For the right wheel's gearbox on a floor robot: the piece that shuts its outboard side and takes the pull of the wheel's spring. Origin on the wheel axle, z outboard, x toward the nose, y up; mm.

- Gearbox mouth at z 17, drawn round radii of 18.8, 17.0 and 13.3 at (0, 0), (−36.2, 5.4), (−53.4, 8.0). Bosses for 2.2 mm screws at (14.5, 14.5), (−21, −16), (−63.5, 9.5).
- Axle end 4 mm, in a 4 × 8 × 4 bush from z 15.2 to 19.2.
- Gear pins of 2 mm end at z 18.8, at (−19.0, 2.8) and (−36.2, 5.4); their gears end at z 16.3 and 11.6.
- Spring: hooks on at (−60, 32), z 10, and pulls up to 16 N toward the nose. A push-on washer for a 4 mm stud keeps the hook.
- The arm drops 29° about its pivot at (−55, −11). There this piece stops it against the wheel housing, with an edge at x −55.5 near y 30, and trips the drop switch with a round end of radius 4.5 about (−60, 32).
- Nothing beyond z 20.5.
- Dust and hair; 100,000 a year.

The spring decides this piece: it pulls with 16 N, well above the gearbox and 7 mm inboard of the mouth. A 3 mm thick, 9 mm wide horn rises from the cover to y 36.5 and carries, at y 32, a peg that points inboard. At the peg's root, 4.8 mm across, the bending is 16 × 7 = 112 N mm, about 10 MPa, which is light for moulded PA6-GF30. The peg's tip steps down to the 4 mm stud for the washer. The horn's side toward the nose also ends the arm's drop, near y 30, and its round end trips the drop switch.

The rest is a 2 mm plate, flush with the gearbox's mouth, with three countersunk holes.

A 12 mm boss holds the axle's bush, pressed in from inside against a 0.8 mm floor. Two posts take the gear pins' ends in 2.05 mm bores and stop 0.15 mm short of the gears, so these can't wander. The bores are blind, which keeps the grease in and the pins from working out.

The part in FreeCAD (millimetres):

```python
"""Right arm cover."""

import math
import FreeCAD as App
import Part
from FreeCAD import Vector

DRAFT, FINE = 1, 0.6  # degrees: usual draft, and on tall ribs and cores
THIN = 2


def polar(r, degrees, x=0, y=0):
    return x + r * math.cos(math.radians(degrees)), y + r * math.sin(math.radians(degrees))


def tan(degrees):
    return math.tan(math.radians(degrees))


CLEAR_S = 2.5
BOSS_S = 5
WHEEL_D = 68
AXLE_Z = WHEEL_D / 2
ARM_X = 127
ARM_SLOPE = 8.5
MODULE = 0.6
PINION = 12
CLUSTER = 46
OUTPUT = 52
STAGE, LAST_STAGE = MODULE * (PINION + CLUSTER) / 2, MODULE * (PINION + OUTPUT) / 2
ARM_SHAFTS = (0, LAST_STAGE, LAST_STAGE + STAGE, LAST_STAGE + 2 * STAGE)  # axle, two clusters, motor
ARM_LOBES = ((ARM_SHAFTS[0], 19), (ARM_SHAFTS[2], 17.2), (ARM_SHAFTS[3], 13.5))
ARM_DEPTH = 17
GEAR_LEVELS = (2.6, 7.3)
GEAR_PIN = (0.8, 18)
OUTER_BUSH = (4, 8, 4)
BUSH_Z = (-3, 15.2)
ARM_SCREWS = ((-14.5, 14.5), (21, -16), (63.5, 9.5))
HORN_Y = 60
HORN_Z = 66
HORN_R = 4.5
SPRING_X = 137
SPRING_D = 7.5
PEG_D = 4.6
PEG_TIP, PEG_STUD = SPRING_D / 2 + 0.15, 4  # from the spring's axis to the push-on washer that keeps its hook on the peg; diameter of the washer's stud


def post(x, y, z0, z1, d, draft=DRAFT):
    """A round feature, d across at z0, that tapers toward z1."""
    high = abs(z1 - z0)
    return Part.makeCone(d / 2, d / 2 - high * tan(draft), high, Vector(x, y, z0), Vector(0, 0, z1 - z0))


def boss(x, y, tip, root, d, draft=FINE):
    """A round feature, d across at its tip."""
    return post(x, y, tip, root, d, -draft)


def pin(x, y, z0, z1, d):
    return Part.makeCylinder(d / 2, z1 - z0, Vector(x, y, z0))


def bore(x, y, mouth, bottom, d, lead=0.3):
    """A seat without draft, with a lead-in at its mouth."""
    entry = Part.makeCone(d / 2 + lead, d / 2, lead, Vector(x, y, mouth))
    return entry.fuse(pin(x, y, mouth + lead, bottom, d)).removeSplitter()


def sink(x, y, face, through, head, d):
    """A countersunk hole from z = face down to z = through."""
    deep = (head - d) / 2
    cone = Part.makeCone(d / 2, head / 2, deep, Vector(x, y, face - deep))
    return cone.multiFuse([pin(x, y, face, face + 1, head), pin(x, y, through, face - deep, d)]).removeSplitter()


def shape(points, z):
    """A closed wire through points at height z: (u, v) a corner, (u, v, "arc") the middle of an arc."""
    edges = []
    for a, b, c in zip(points, points[1:] + points[:1], points[2:] + points[:2]):
        start, middle, end = [Vector(p[0], p[1], z) for p in (a, b, c)]
        if b[-1] == "arc":
            edges.append(Part.Arc(start, middle, end).toShape())
        elif a[-1] != "arc":
            edges.append(Part.LineSegment(start, middle).toShape())
    return Part.Wire(edges)


def lobed(lobes, z, grow=0):
    """The outline round circles (x, r) on the x axis."""
    lobes = [(x, r + grow) for x, r in lobes]
    leans = [math.degrees(math.acos((a[1] - b[1]) / (b[0] - a[0]))) for a, b in zip(lobes, lobes[1:])]
    upper = []
    for k, lean in enumerate(leans):
        if k:
            upper.append((*polar(lobes[k][1], (leans[k - 1] + lean) / 2, lobes[k][0]), "arc"))
        upper += [polar(r, lean, x) for x, r in lobes[k:k + 2]]
    lower = [(u, -v, *rest) for u, v, *rest in upper]
    return shape([*lower, (sum(lobes[-1]), 0, "arc"), *upper[::-1], (lobes[0][0] - lobes[0][1], 0, "arc")], z)


ARM_PEG = (HORN_Y, HORN_Z - AXLE_Z)
ARM_AXES = [polar(x, ARM_SLOPE) for x in ARM_SHAFTS]


def dowel(x, y, z, d, length):
    part = pin(x, y, z, z + length, d)
    return part.makeChamfer(d / 10, [e for e in part.Edges if isinstance(e.Curve, Part.Circle)])


def make_left_arm_cover():
    top, (hx, hy), tip = ARM_DEPTH + THIN, ARM_PEG, SPRING_X - ARM_X - PEG_TIP
    plate = Part.makeLoft([lobed(ARM_LOBES, ARM_DEPTH, -0.2), lobed(ARM_LOBES, top, -0.2 - THIN * tan(2))], True, True)
    plate.rotate(Vector(0, 0, 0), Vector(0, 0, 1), ARM_SLOPE)
    screw_bosses = [pin(x, y, ARM_DEPTH, top, BOSS_S + 1.6) for x, y in ARM_SCREWS]
    outline = shape([(hx - HORN_R, 12), (hx + HORN_R, 12), (hx + HORN_R, hy), (hx, hy + HORN_R, "arc"), (hx - HORN_R, hy)], ARM_DEPTH)
    horn = Part.Face(outline).extrude(Vector(0, 0, THIN + 1))  # the spring's horn
    cover = plate.multiFuse([*screw_bosses, horn]).removeSplitter()

    gears = list(zip(ARM_AXES[2:0:-1], GEAR_LEVELS))
    cover = cover.multiFuse([
        boss(hx, hy, tip, ARM_DEPTH + 1, PEG_D),
        dowel(hx, hy, tip - 2, PEG_STUD, 4),
        pin(0, 0, BUSH_Z[1], top + 1, 12),
        *[pin(x, y, top - 1, top + 1, 5.2) for x, y in ARM_AXES[1:3]],
        *[post(x, y, ARM_DEPTH + 1, z + 9.15, 5.2) for (x, y), z in gears],
    ]).removeSplitter()

    holes = [
        bore(0, 0, BUSH_Z[1], BUSH_Z[1] + OUTER_BUSH[2], OUTER_BUSH[1] - 0.08, 0.4),
        *[bore(x, y, z + 9.15, sum(GEAR_PIN) + 0.2, 2.05) for (x, y), z in gears],
        *[sink(x, y, top, ARM_DEPTH, 4.3, CLEAR_S) for x, y in ARM_SCREWS],
    ]
    for hole in holes:
        cover = cover.cut(hole)
    return cover.removeSplitter()


part = make_left_arm_cover()

result = part.mirror(Vector(0, 0, 0), Vector(1, 0, 0))
Part.show(result)
```
